A floor robot's brush roller is a hexagonal aluminium tube inside a rubber sleeve. One end is driven. This part closes the other end and carries it in a ball bearing.

Distances run outward from the tube's end face, on the roller's axis.
- Tube: 13 mm across flats inside, 15 mm outside. The rubber sleeve ends flush with it and is 21 mm across.
- Ball bearing 4 × 9 × 4 mm, from 4 to 8 mm; its inner ring is 5.6 mm across.
- The roller's tunnel ends at 2.2 mm, with an opening of 13.5 × 13.2 mm round the axis for the bearing's holder.
- 1,000 rpm. A jam at this end puts 13 N across the bearing.
- Hair, dust and damp.
- 40,000 a year.

Acetal is stiff, takes up little water and so keeps its press fits in a damp place. The plug is one moulding.

A hexagon 8 mm long fills the tube. It measures 13.08 mm across flats at its root and tapers by 0.55° a side, so it starts easily and grips only near the flange. It is hollow, with walls of 1.2 mm at the flats to 2.4 mm at the corners, to avoid sink marks that would loosen the fit.

The flange, 20 mm across and 1.5 mm thick, covers the tube's corners and overlaps the rubber, which therefore can't creep off. It stays 0.7 mm clear of the tunnel's end.

A 5.4 mm neck leads to the bearing and touches only its inner ring. The journal is 4.04 mm, a light press. With 13 N at the bearing's middle, 2 mm from the neck, it bends with 26 N mm, or about 4 MPa. A 1.5 mm core hole runs from the hollow through the neck and halfway into the journal, and thins the section there.

The model, in FreeCAD:

```python
"""Bearing plug. The roller's axis is z; the tube's end face lies at z = -87.5, and outward is towards -z."""

import math
import FreeCAD as App
import Part
from FreeCAD import Vector

DRAFT = 1.0
TIGHT = 0.08
ROLLER_X = (-87.5, 72.5)
TUBE_FLATS = (15, 13)
CORE_D = 21


def sin(degrees):
    return math.sin(math.radians(degrees))


def cos(degrees):
    return math.cos(math.radians(degrees))


def tan(degrees):
    return math.tan(math.radians(degrees))


def hexagon(flats, z):
    radius = flats / 2 / cos(30)
    corners = [Vector(radius * cos(a), radius * sin(a), z) for a in range(0, 360, 60)]
    return Part.makePolygon(corners + corners[:1])


def cylinder(d, z0, z1):
    """A cylinder on the roller's axis, from z0 down to z1."""
    return Part.makeCylinder(d / 2, z0 - z1, Vector(0, 0, z1))


def roller_plug(face, inward):
    """A flanged plug for the roller's tube."""
    flange = Part.makeCylinder((CORE_D - 1) / 2, 1.5, Vector(0, 0, face), Vector(0, 0, -inward))
    flats = TUBE_FLATS[1] + TIGHT
    plug = Part.makeLoft([
        hexagon(flats, face),
        hexagon(flats - 2 * 8 * tan(0.55), face + inward * 8),
    ], True, True)
    return flange.fuse(plug)


IDLER_RACE_X = ROLLER_X[0] - 8

part = roller_plug(ROLLER_X[0], 1)

hollow_r = (TUBE_FLATS[1] - 3.5) / 2
hollow_depth = 7.5
part = part.cut(Part.makeCone(hollow_r - hollow_depth * tan(DRAFT), hollow_r, hollow_depth,
                              Vector(0, 0, ROLLER_X[0] + 0.5)))

part = part.multiFuse([
    cylinder(5.4, ROLLER_X[0] - 1.5, IDLER_RACE_X + 4),
    cylinder(4 + TIGHT / 2, IDLER_RACE_X + 4, IDLER_RACE_X),
])
part = part.cut(cylinder(1.5, ROLLER_X[0] + 0.5, IDLER_RACE_X + 2))

result = part.removeSplitter()
Part.show(result)
```
